In a rover arm's linear actuator, a motor with a screw spindle sits inside a carbon tube. This part ties the motor to the tube. Datum: the motor's front face; mm.

- Tube: 33 bore, 36 outside. Four M4 screws come in radially, 4 ahead of the datum, at 45°, 135°, 225° and 315°; they reach 6.5 inside the bore.
- Motor: 16 mm boss, and four M3 threads on a 24 mm circle at 0°, 90°, 180° and 270°.
- Two 5 mm guide rods run forward from this part, on a 24 mm circle at 45° and 225°. They must be held firmly and take the spindle's 1 N m.
- The spindle's nut, 32 across, may run back against the part's front face.
- Thrust: 1,250 N at most, both ways.
- Motor, part and rods slide into the tube together.
- Damp is possible. Six per year.

All the thrust passes from the motor's face to four radial screws: 1,250 / 4 = 313 N each, about 40 MPa of shear in an M4 core. An aluminium ring with threads is strong enough, so I turn it from 6061 bar and drill it in a jig.

It is 32.9 mm outside, to slide in the 33 mm tube, and 16.05 mm inside, to centre on the motor's boss. That leaves an 8.4 mm wall, more than the screws' 6.5 mm.

Guide rods and radial screws share the same angles, so they must share the length. The screws' threads end 6 mm from the motor. The rods are pressed 6.5 mm into the front, and at 15 mm length 2.5 mm of metal remains between them.

The motor's M3 screws are countersunk in the front face, so the nut can land flat on it. Clear anodising separates the aluminium from the carbon, which would corrode it in the damp.

The model, in CadQuery:

```python
"""Drive collar."""

from math import cos, radians, sin
import cadquery as cq

CLEAR = {2.5: 2.9, 3: 3.4, 4: 4.5, 5: 5.5, 6: 6.6, 8: 9}
SUNK_HEAD = 2.24  # ISO 10642: head over thread diameter
LEAD, SEAT_LEAD = 0.5, 0.3  # lead-in chamfers: on the turned edges, and at the guide rods' seats
GLUE_GAP = 0.1
PRESS = 0.02  # the guide rods are pressed into seats that are so much under size
BARREL_TUBE = (36, 33)
BARREL_SCREWS = (45, 135, 225, 315)
SPINDLE_PCD = 24
SPINDLE_BOSS = 16
DRIVE_COLLAR_T = 15
DRIVE_COLLAR_SCREW = 4
GUIDE_ROD, GUIDE_ROD_PCD, GUIDE_ROD_SEATS = 5, 24, (6.5, 5)  # two rods keep the nut from turning; depth in this collar, and in the piece that holds their front ends


def tight(d):
    return round(d - PRESS, 2)


d = BARREL_TUBE[1] - GLUE_GAP
collar = (
    cq.Workplane("XY")
    .circle(d / 2)
    .extrude(DRIVE_COLLAR_T)
    .edges("%CIRCLE")
    .chamfer(LEAD)
    .faces(">Z")
    .workplane()
    .hole(SPINDLE_BOSS + 0.05)
    .faces(">Z")
    .workplane(origin=(0, 0, DRIVE_COLLAR_T))
    .polarArray(SPINDLE_PCD / 2, 0, 360, 4)
    .cskHole(CLEAR[3], SUNK_HEAD * 3, 90)
    .faces(">Z")
    .workplane(origin=(0, 0, DRIVE_COLLAR_T))
    .polarArray(GUIDE_ROD_PCD / 2, 45, 360, 2)
    .cskHole(tight(GUIDE_ROD), tight(GUIDE_ROD) + 2 * SEAT_LEAD, 90, depth=GUIDE_ROD_SEATS[0])
)
for a in BARREL_SCREWS:
    outward = cq.Plane(
        origin=(0, 0, DRIVE_COLLAR_SCREW),
        xDir=(0, 0, 1),
        normal=(cos(radians(a)), sin(radians(a)), 0),
    )
    collar = collar.cut(cq.Workplane(outward).circle(4 / 2).extrude(d))

result = collar
```
